- Job: gives a side screw of a drone's plastic cover something to hold on to. The cover weighs about 0.3 kg and comes off often for service.
- Datum: the end face toward the cover, on the screw's axis.
- Cover screw: M3, level, reaching 5.6 mm in from the datum. A rubber grommet with a 9 mm flange presses on this face.
- Floor plate: flat, 2 mm thick, its top 5 mm below the screw's axis. It has 3.4 mm holes 16 and 25 mm behind the datum, for M3 x 8 screws from below.
- Vibration; damp air; -20 to 50 °C.
- 1,200 a year.

The screw's axis lies 5 mm above the plate, so a 10 mm square bar puts it in the middle, and its end just covers the 9 mm grommet flange. That makes this a sawn piece of stock bar with three tapped holes drilled in a jig; no face needs milling.

I use 6061-T6, which holds an M3 thread through repeated service. The end thread is 8 mm deep for 5.6 mm of screw. Its drill stops about 4 mm short of the first cross hole, so the screws can't meet.

The two cross holes are tapped right through. The plate screws enter by 6 mm. They hold the bar's flat side down on the plate, which stops the block from rolling when the cover screw is tightened, and the second screw stops it from swinging round the first. At 30 mm long it leaves 5 mm of bar behind the last hole's centre.

The part in build123d (millimetres):

```python
"""Canopy block. The origin is the datum; z points out along the cover screw, and y points up from the floor plate."""

from functools import cache
from build123d import *

TAP_DRILL = {3: 2.5, 4: 3.3, 5: 4.2}
PITCH = {3: 0.5, 4: 0.7, 5: 0.8, 6: 1}
BLOCK_W, BLOCK_L, BLOCK_SCREWS = 10, 30, (16, 25)  # the canopy's blocks, measured from their outer end
DOWN = (Align.CENTER, Align.CENTER, Align.MAX)


def section(points, plane=Plane.XZ):
    """The half section (radius, height) of a turned piece."""
    with BuildSketch(plane) as sketch:
        with BuildLine():
            Polyline(*points, close=True)
        make_face()
    return sketch.sketch


def hole(at, along, d, depth, **more):
    return {"at": list(at), "along": list(along), "d": d, "depth": depth, **more}


def tapped(at, along, size, thread, depth=None):
    """A tapped hole; the drill goes three pitches deeper than the thread."""
    return hole(at, along, TAP_DRILL[size], depth or thread + 3 * PITCH[size], tap=size, tap_depth=thread)


def drills(holes):
    """What a table of holes takes away: each with its drill's point, and its thread at the major diameter."""
    tools = []
    for h in holes:
        r, major, thread = h.get("ream", h["d"]) / 2, h.get("tap", 0) / 2, min(h.get("tap_depth", 0), h["depth"])
        side = [(major, 0), (major, thread), (r, thread)] if major else [(r, 0)]
        points = dict.fromkeys([(0, 0), *side, (r, h["depth"]), (0, h["depth"] + 0.6 * r)])
        tools.append(Plane(h["at"], z_dir=h["along"]) * Solid.revolve(section(list(points)).face(), 360, Axis.Z))
    return tools


BLOCK_HOLES = [tapped((0, 0, 0), (0, 0, -1), 3, 8), *(tapped((0, -BLOCK_W / 2, -back), (0, 1, 0), 3, BLOCK_W + 1) for back in BLOCK_SCREWS)]


@cache
def make_canopy_block():
    with BuildPart() as block:
        Box(BLOCK_W, BLOCK_W, BLOCK_L, align=DOWN)
        add(drills(BLOCK_HOLES), mode=Mode.SUBTRACT)
    return block.part


result = make_canopy_block()
```
